- Holds the right wheel's swing arm down in a robot vacuum, and keeps dirt from the wheel out of the body.
- Datum: floor under the robot's centre, x right, y forward, z up; mm.
- The arm turns about an x axis at y 47.3, z 31, on journals of 28 (x 112 to 115.3) and 8 (x 136.5 to 139.4). The chassis has their lower halves, up to z 31.
- The arm swings down 23° from level and needs a stop at both ends. Its top is at z 50.3 over the axle; a fin on it stands higher. The fin is 2.5 thick, at x 121 to 133, in line with the pivot's axis, and leans 11.5° forward when the arm is level. The arm's eye for the spring, at x 130.5 to 133, reaches further back than the fin.
- Wheel with its tyre: 62 across, x 105 to 120, axle at y −8, z 31.
- The top shell has a wall round the top of the tyre, down to z 52.5; inside it measures x 103.4 to 121.4, y −34.7 to 19.2.
- A spring pulls forward with 13.4 N at x 131.75, z 57.2, from y −39.8.
- Lift switch: two holes 6.5 apart, about (121.5, 35.2).
- Chassis floor at z 13, with screw holes at (108, −47), (128, −47), (117, 70). From radius 144 about the robot's centre the floor rises, to a ledge at z 16.5 from radius 146.5.
- The wheel pushes up with 65 N at worst.
- 100,000 a year, in dust and hair.

The cover closes the pivot from above: slots in its walls fit over the chassis's saddles, and its half-bores, 0.3 mm larger than the journals, complete the bearings. The arm can then be lowered in and shut in with three screws from below.

Moulded PC-ABS V0 gives the hood, bearings and spring anchor in one piece. The walls are about 2.15 mm thick with 0.6° of draft, and the roof is 2 mm.

The underside of the roof lies at z 50.3, where the level arm meets it, so it is the upper stop. The tyre stands higher and gets a window; the top shell's wall round it ends 0.2 mm above the roof and shuts this window off from the body. A second window lets the arm's fin through, and its rear end, at y 41.7, stops the fin at full drop. Round the fin this window is open to the body, so dust and hair from the tyre can still get in: the cover misses that need here. A thin rubber gaiter must close the gap, glued to the roof's underside round the window and gripping the fin at its foot, with slack for the arm's swing.

The spring's eye is a lug 2.5 mm thick. At its root, 13.4 N × 4.9 mm / 19.8 mm³ gives 3.3 MPa, so it needs no metal insert. A peg and a screw boss hold the switch.

The part in CadQuery (millimetres):

```python
"""Right wheel cover."""

import math
import cadquery as cq


def polar(r, angle, at=(0, 0)):
    return at[0] + r * math.cos(math.radians(angle)), at[1] + r * math.sin(math.radians(angle))


def lean(height, angle=None):
    """How far a drafted wall moves over its height."""
    return height * math.tan(math.radians(angle or DEEP))


DRAFT, DEEP = 1, 0.6  # draft of short and of deep walls
WALL = 2.5
PILOT = 2.3
BOSS = 6.5
BODY_R = 160
FLOOR_Z = 13
FLOOR_R = 145.5
LEDGE_Z = 14
SWITCH_PITCH = 6.5
SWITCH_PEG, SWITCH_PILOT, SWITCH_BOSS = 1.95, 1.55, 4.6  # each microswitch sits on a peg and a screw
AXLE_Y = -8
WHEEL_R = 31
WHEEL_STAGES = [(0.5, 10, 48), (0.6, 15, 51), (0.6, 16, 54)]  # module, pinion, wheel
ARM_L = sum(m * (a + b) / 2 for m, a, b in WHEEL_STAGES)
ARM_X = 121
ARM_DEPTH = 12
ARM_R = (16.5, 19.3)
ARM_DROP = 23
PIVOT_Y, PIVOT_D, JOURNAL_D = AXLE_Y + ARM_L, 8, 28
FIN_T, EYE_R, EYE_AT = 2.5, 3.2, (3.5, 26)
HOOD_X, HOOD_Y, HOOD_Z = (101.5, 112.6, 139.3), (-44, 31.2, 67), WHEEL_R + ARM_R[1]
HOOD_SCREWS, ANCHOR_Y = [(108, -47), (128, -47), (117, 70)], -39.8
SPRING_X = ARM_X + ARM_DEPTH - FIN_T / 2
EYE_Y, EYE_Z = polar(EYE_AT[0], 180 - ARM_DROP / 2, polar(EYE_AT[1], 90 - ARM_DROP / 2, (PIVOT_Y, WHEEL_R)))
TYRE_WINDOW = (HOOD_X[0] + 2.6, ARM_X - 0.3, AXLE_Y - 26, AXLE_Y + 26.5)
LIFT_SWITCH = (121.5, 35.2)
LIFT_SCREW, LIFT_PEG = ((LIFT_SWITCH[0] + side * SWITCH_PITCH / 2, LIFT_SWITCH[1]) for side in (-1, 1))
FIN_STOP_Y = PIVOT_Y - lean(HOOD_Z + 2 - WHEEL_R, ARM_DROP / 2) - (FIN_T / 2 - 0.03) / math.cos(math.radians(ARM_DROP / 2))


def block(x0, x1, y0, y1, z0, z1):
    return cq.Workplane("XY", origin=(x0, y0, z0)).box(x1 - x0, y1 - y0, z1 - z0, centered=False)


def turned(points):
    """The profile (r, z) revolved about z."""
    return cq.Workplane("XZ").polyline(points).close().revolve(360, (0, 0, 0), (0, 1, 0))


def bore(d, z0, z1, lead):
    """Tool for a hole from its mouth at z0 to z1, with a lead-in chamfer. The pilot for ST2.9 has draft."""
    way, draft_r = math.copysign(1, z1 - z0), lean(abs(z1 - z0) / 2) if d == PILOT else 0
    r = d / 2 + draft_r
    return turned([(0, z0), (r + lead, z0), (r, z0 + way * lead), (d / 2 - draft_r, z1), (0, z1)])


def hood_outline(less=0):
    (x0, x1, x2), (y0, y1, y2) = HOOD_X, HOOD_Y
    points = [(x0 + less, y0 + less), (x2 - less, y0 + less), (x2 - less, y2 - less),
              (x1 + less, y2 - less), (x1 + less, y1 - less), (x0 + less, y1 - less)]
    return cq.Sketch().polygon(points + points[:1]).vertices().fillet(1 if less else 2.5)


def make_right_wheel_cover():
    top = HOOD_Z + 2
    floor = cq.Plane(origin=(0, 0, FLOOR_Z))
    p = cq.Workplane(floor).placeSketch(hood_outline()).extrude(top - FLOOR_Z, taper=DEEP)
    p = p.union(
        cq.Workplane(floor)
        .pushPoints([(x, y - math.copysign(0.75, y)) for x, y in HOOD_SCREWS])
        .slot2D(BOSS + 1.5, BOSS, 90)
        .extrude(10, taper=DRAFT)
    )
    p = p.cut(cq.Workplane(floor).placeSketch(hood_outline(2.15)).extrude(HOOD_Z - FLOOR_Z, taper=DEEP))
    pilot = bore(PILOT, FLOOR_Z, FLOOR_Z + 8.7, 0.4)
    for x, y in HOOD_SCREWS:
        p = p.cut(pilot.translate((x, y, 0)))
    p = p.cut(turned([(FLOOR_R - 1.8, FLOOR_Z), (FLOOR_R + 0.8, LEDGE_Z + WALL + 0.2),
                      (BODY_R, LEDGE_Z + WALL + 0.2), (BODY_R, FLOOR_Z)]))

    # Slots over the chassis's saddles, and the upper halves of the pivot
    p = p.cut(
        cq.Workplane(floor)
        .moveTo(138, PIVOT_Y).rect(6, 12.4)
        .moveTo(113.5, PIVOT_Y).rect(5, 32.2)
        .extrude(WHEEL_R - FLOOR_Z, taper=DEEP)
    )
    for x, d in ((136, PIVOT_D), (111, JOURNAL_D)):
        p = p.cut(cq.Workplane("YZ", origin=(x, PIVOT_Y, WHEEL_R)).circle((d + 0.3) / 2).extrude(5))

    # Windows for the tyre and the arm's lug; the fin stops on the end of the latter
    p = p.cut(block(*TYRE_WINDOW, HOOD_Z, top).edges("|Z").fillet(1))
    p = p.cut(block(ARM_X - 0.6, 134, FIN_STOP_Y, 58, HOOD_Z, top))
    p = p.cut(block(129.6, 134, FIN_STOP_Y - 7.5, 50, HOOD_Z, top))

    # Eye for the spring, peg and boss for the lift switch
    slope = math.asin(0.3 / (EYE_Z - (top - 2)))  # the eye widens towards its foot
    side, shoulder = EYE_R * math.cos(slope), EYE_Z + EYE_R * math.sin(slope)
    foot = side + (shoulder - (top - 0.5)) * math.tan(slope)
    p = p.union(
        cq.Workplane("YZ", origin=(SPRING_X, 0, 0))
        .moveTo(ANCHOR_Y - foot, top - 0.5)
        .lineTo(ANCHOR_Y + foot, top - 0.5)
        .lineTo(ANCHOR_Y + side, shoulder)
        .threePointArc((ANCHOR_Y, EYE_Z + EYE_R), (ANCHOR_Y - side, shoulder))
        .close()
        .moveTo(ANCHOR_Y, EYE_Z).circle(2.4 / 2)
        .extrude(FIN_T / 2, both=True)
    )
    p = p.union(cq.Workplane("XY", origin=(*LIFT_PEG, top)).circle(SWITCH_PEG / 2).extrude(5))
    boss_end = top - 5.6
    boss = turned([(0, HOOD_Z), (SWITCH_BOSS / 2, HOOD_Z),
                   (SWITCH_BOSS / 2 - lean(HOOD_Z - boss_end, DRAFT), boss_end), (0, boss_end)])
    p = p.union(boss.translate((*LIFT_SCREW, 0)))
    p = p.cut(bore(SWITCH_PILOT, top, boss_end, 0.3).translate((*LIFT_SCREW, 0)))
    return p


result = make_right_wheel_cover()
```
